- Links a coffee mill's steel grinding cone to its shaft: it turns the cone, slides along the shaft to set the grind, and comes out of the cone by hand for washing.
- Datum: its lower face, on which the setting nut bears.
- Nut: twelve radial ridges, 0.15 mm high with a 2 mm crest radius, 2 mm long, centred at 5.8 mm radius. They should click.
- Shaft: 6 mm square, corners rounded to 7.94 mm, up to 17 mm height at least. Above that it is round and carries a snap ring, 8.8 mm across, 20 to 23 mm up as the grind is set. The part must clear it there and draw off it downwards.
- Cone: bore 13.0 mm at 2.5 mm height, its edge there rounded to 0.8 mm, narrowing 0.6° a side to its top at 21.0 mm. A 22.4 mm recess lies below 2.5 mm. Four slots at 90°, 2.7 mm wide, reach 8.9 mm radius and 7.3 mm height.
- A spring's flat washer, 14 mm outside and 8.1 mm inside, presses on the top at 23.6 mm with 10 to 13 N.
- Jam: 4 N m. 100,000 a year.

Sliding, snapping and clicking all suit acetal, injection moulded in one piece.

The socket is 6.2 mm across flats, so it always slides on the 6 mm square. It is 14.1 mm long, parallel for 6 mm and drafted towards both ends. In a jam the 0.1 mm of play a side lets the square turn about 2° until it bears beside its rounded corners, never as far as the middle of a face. Acetal yields at about 65 MPa. On the parallel part alone, a strip 1.32 mm wide at that pressure carries 65 x 1.32 x 6 = 515 N, centred 2.6 - 0.66 = 1.94 mm from the face's middle: 4 x 515 x 1.94 = 4000 N mm. So the socket holds 4 N m, but a full jam can dent it beside the corners and add to the play. The cone's bore backs the wall, with 0.03 mm of clearance a side.

Four ribs, 2.5 mm wide and 4.5 mm tall, drive the cone: about 140 N each, or 20 MPa on the flat of the flank. A 22 mm flange carries it.

Above the socket, slits 9 mm deep divide the stem into fingers. Two of them have 0.5 mm barbs that hook over the cone's top and can be pinched to release it. The bore between the fingers opens to 10 mm, which passes the snap ring.

Twelve shallow grooves in the lower face take the nut's ridges, one click every 30°.

The model, in CadQuery:

```python
"""Burr base. Slides on the shaft's square, and carries and drives the inner burr, whose snug bore backs the socket's wall."""

from math import radians, tan
import cadquery as cq

TAPER = 0.6
PLAY = 0.2
FIT, SLIDE = 0.06, 0.2  # play across the stem in the cone's bore, and across the shaft's square in the socket
DRAFT = tan(radians(TAPER))
BORE_D = 8  # the bearing bore that the shaft's round part runs in
SQUARE = 6
CONE_H = 20
FLANGE_R, FLANGE_T, FLANGE_SUNK, STEM_R = 11, 2.5, 1.5, 6.5
RIBS, RIB_W, RIB_R, RIB_H = 4, 2.5, 8.7, 4.5
BARB, BARB_W, BARB_H, SLIT_W, SLIT_H, FINGER_IN = 0.5, 4.5, 2.5, 1.5, 9, 5
BARB_Z = FLANGE_T - FLANGE_SUNK + CONE_H + PLAY / 2
SOCKET_H, SOCKET_LAND, SOCKET_TURN = BARB_Z + BARB_H - SLIT_H - 0.5, 6, 45  # the slits end above the socket's thick flats
CLEAR_R = BORE_D / 2 + 0.25  # where the ribs start, inside the stem
CLICKS, CLICK_AT, CLICK_L, CLICK_R, CLICK_H = 12, 5.8, 2, 2, 0.15


def profile(*corners):
    """An upright face through corners (r, z) or (r, z, fillet radius)."""
    points = [c[:2] for c in corners]
    sketch = cq.Sketch().polygon(points + points[:1])
    for r, z, radius in (c for c in corners if len(c) == 3):
        sketch.reset().vertices(cq.selectors.NearestToPointSelector((r, z, 0))).fillet(radius)
    return cq.Workplane("XZ").placeSketch(sketch.reset())


stem, top = STEM_R - FIT / 2, BARB_Z + BARB_H
neck, mouth = stem - (BARB_Z - FLANGE_T) * DRAFT, (SOCKET_H - SOCKET_LAND) / 2
base = profile((0, 0), (FLANGE_R, 0), (FLANGE_R - FLANGE_T * DRAFT, FLANGE_T), (stem, FLANGE_T, 0.6), (neck, BARB_Z), (neck - 0.1, top), (0, top)).revolve()

# drive ribs
rib = (
    cq.Workplane("XY", origin=((RIB_R - CLEAR_R) / 2, 0, FLANGE_T))
    .placeSketch(cq.Sketch().rect(RIB_R - CLEAR_R, RIB_W).vertices().fillet(0.7))
    .extrude(RIB_H, taper=1)
)
base = base.union(cq.Workplane("XY").polarArray(CLEAR_R, 45, 360, RIBS).eachpoint(lambda loc: rib.val().moved(loc)))

# two barbs, and the slits that let them snap in and be pinched out
barbs = (
    profile((0, BARB_Z), (neck + BARB, BARB_Z), (neck + BARB, BARB_Z + 0.5), (neck - 0.1, top), (0, top))
    .revolve()
    .intersect(cq.Workplane("XY").box(BARB_W, 2 * FLANGE_R, 2 * top))
)
base = base.union(barbs)
slit = profile(
    (-SLIT_W / 2, top), (0.15 - SLIT_W / 2, top - SLIT_H, 0.5), (SLIT_W / 2 - 0.15, top - SLIT_H, 0.5), (SLIT_W / 2, top)
).extrude(FLANGE_R, both=True)
for side in (1, -1):
    base = base.cut(slit.rotate((0, 0, 0), (0, 0, 1), side * SOCKET_TURN))

# square socket, parallel in its middle, and a round bore between the fingers that passes over the snap ring
sections = [
    cq.Sketch()
    .rect(SQUARE + SLIDE + 2 * wider, SQUARE + SLIDE + 2 * wider)
    .vertices()
    .fillet(0.5 + wider)
    .moved(cq.Location(cq.Vector(0, 0, z)))
    for z, wider in ((0, mouth * DRAFT), (mouth, 0), (SOCKET_H - mouth, 0), (SOCKET_H, mouth * DRAFT))
]
socket = cq.Workplane("XY").placeSketch(*sections).loft(ruled=True)
base = base.cut(socket.rotate((0, 0, 0), (0, 0, 1), SOCKET_TURN))
base = base.cut(profile((0, SOCKET_H), (FINGER_IN - SLIT_H * DRAFT, SOCKET_H, 0.4), (FINGER_IN, top), (0, top)).revolve())

# click grooves
click = cq.Workplane("YZ", origin=(0, 0, CLICK_H - CLICK_R)).circle(CLICK_R).extrude((CLICK_L + 0.8) / 2, both=True)
base = base.cut(cq.Workplane("XY").polarArray(CLICK_AT, 0, 360, CLICKS).eachpoint(lambda loc: click.val().moved(loc)))

result = base
```
